Design the strip that seals the top of a linear axis while a carriage travels along it, partly below and partly above. x from the body's motor end, y from the centreline, z from the mounting face.

It lies at z = 61.5 on ledges between y = 40 and 56 on each side, held by magnets at y ±46.5. At x = 0 it is fixed to an end face by two M2.5 at y ±35, z = 58. At x = 1,382.8 it hangs on the face of a sprung bar, two M2.5 at y ±35, z = 56.9, which pulls with up to 49 N. Both fixings use clamp strips 7 high. A flush plate 54 wide occupies the top up to x = 72.

The way through the carriage is 105.6 wide. Rollers 43 from the carriage's centre lift the strip, which bows up to z = 74.7 between them. Others, 81 from the centre, press it down again, so that it lies flat from 88 on, in curves of about 50 radius. It must spring back flat each time, for years. Dust, light chips, 10 to 40 °C; 500 needed annually.

It must be springy, magnetic and stainless at once. Full-hard 301 strip is all three, since cold rolling makes it magnetic.

Thickness follows from the curves. At 0.15, bending to 50 radius gives 193,000 x 0.15 / 100 = 290 MPa, well within the elastic range. At 0.5 it would be near 970 MPa, about the yield strength. The spring's pull hardly counts: even beside the notch, where 48 of the width is left, 49 N gives 7 MPa.

A width of 103 laps each ledge by 11.5, covers the magnets and clears the carriage by 1.3 on each side. Both ends are folded down across the width at 0.6 inside radius, so no screw shows on top, and each has two 3.1 holes. A notch 55 wide and 72.5 long leaves 0.5 round the flush plate. It splits the fold at that end into two tabs, one for each screw.

The blank is laser-cut and folded, and polishing rounds the edges that hands and rollers meet. The raised part needs no forming; it is elastic.

CAD program (OpenSCAD, mm):

```openscad
// Band. Full-hard strip, and so magnetic. Clamped at both ends, it is kept at about 40 N by the tension bar's springs, warm or cold.

$fn = 96;
eps = 0.1;

LENGTH = 1382;
TOP = 62;
HOME = 162;  // the carriage's centre as drawn, at the motor end of its stroke
BED_Z = 61.5;
BAND_W = 103;
BAND_T = 0.15;
BAND_R = 50;  // its curves in the carriage
BAND_BOW = 2.2;  // its bow between the lifting rollers
FOLD_R = 0.6;  // its folded ends
CLAMP_H = 7;
CLAMP_SCREW_Y = 35;
CLAMP_Z = BED_Z - CLAMP_H / 2;  // on the end face at x = 0
BAR_W = 8;
BAR_LAP = 0.8;
BAR_Z = BED_Z - FOLD_R - BAR_W / 2;
HATCH_W = 54;  // the flush plate in the band's notch
HATCH_L = 72;
HATCH_GAP = 0.5;  // the gap round it
HATCH_R = 2;
ROLLER_D = 10;
LIFT_X = 43;
LIFT_Z = 67.5;
PRESS_X = 81;
PRESS_GAP = 0.6;  // the gap keeps a pressing roller from pinching the band on its bed
BOTH = [1, -1];
BAND_HOLE_D = 3.1;

// A rectangle between these edges, with rounded corners.
module span(u0, u1, v0, v1, radius) {
    offset(r = radius) offset(delta = -radius)
        translate([u0, v0]) square([u1 - u0, v1 - v0]);
}

// How far along x a curve of the band runs level, when that is `height` beyond the roller that it lies on.
function beside_roller(height) = sqrt(2 * (BAND_R - ROLLER_D / 2) * height - pow(height, 2));

HUMP_FOOT = PRESS_X + beside_roller(PRESS_GAP);
HUMP_HEAD = LIFT_X - beside_roller(BAND_BOW);
HUMP_TOP = LIFT_Z + ROLLER_D / 2 + BAND_BOW;
BAND_ENDS = [[-1, 0, CLAMP_Z], [1, LENGTH + BAR_LAP, BAR_Z]];  // side, the folded end's inner face, the height of its screws

// The angle of the straight between the band's two curves on each side of the hump.
function band_slope() =
    let (run = HUMP_FOOT - HUMP_HEAD,
         drop = 2 * BAND_R + BAND_T - (HUMP_TOP - BED_Z),
         straight = sqrt(pow(run, 2) + pow(drop, 2) - pow(2 * BAND_R + BAND_T, 2)))
    atan2(run, drop) - atan2(straight, 2 * BAND_R + BAND_T);

// Points of an arc from angle a0 to a1, mirrored in x where s is -1.
function arc(s, x, z, r, a0, a1, steps = $fn / 4) =
    [for (i = [0 : steps])
        let (t = a0 + (a1 - a0) * i / steps)
        [x + s * r * cos(t), z + r * sin(t)]];

// The band's line from one end to the hump's top, `lift` above its underside.
function half_face(band_end, lift) =
    let (s = band_end[0], end = band_end[1], z = band_end[2], a = band_slope())
    concat(
        [[end + s * lift, z - CLAMP_H / 2]],
        arc(s, end - s * FOLD_R, BED_Z - FOLD_R, FOLD_R + lift, 0, 90),
        arc(s, HOME + s * HUMP_FOOT, BED_Z + BAND_R + BAND_T, BAND_R + BAND_T - lift, -90, -90 - a),
        arc(s, HOME + s * HUMP_HEAD, HUMP_TOP - BAND_R, BAND_R + lift, 90 - a, 90)
    );

function reverse(points) = [for (i = [len(points) - 1 : -1 : 0]) points[i]];

// The band's line from end to end, `lift` above its underside.
function band_face(lift) = concat(half_face(BAND_ENDS[0], lift), reverse(half_face(BAND_ENDS[1], lift)));

under = band_face(0);
over = band_face(BAND_T);
notch = HATCH_W / 2 + HATCH_GAP;

difference() {
    rotate([90, 0, 0])
        linear_extrude(height = BAND_W, center = true)
            polygon(concat(under, reverse(over)));

    linear_extrude(height = TOP)
        span(-HATCH_L, HATCH_L + HATCH_GAP, -notch, notch, HATCH_R + HATCH_GAP);

    for (e = BAND_ENDS, s = BOTH)
        translate([e[1] + e[0] * BAND_T / 2, s * CLAMP_SCREW_Y, e[2]])
            rotate([0, 90, 0])
                cylinder(d = BAND_HOLE_D, h = BAND_T + 2 * eps, center = true);
}
```
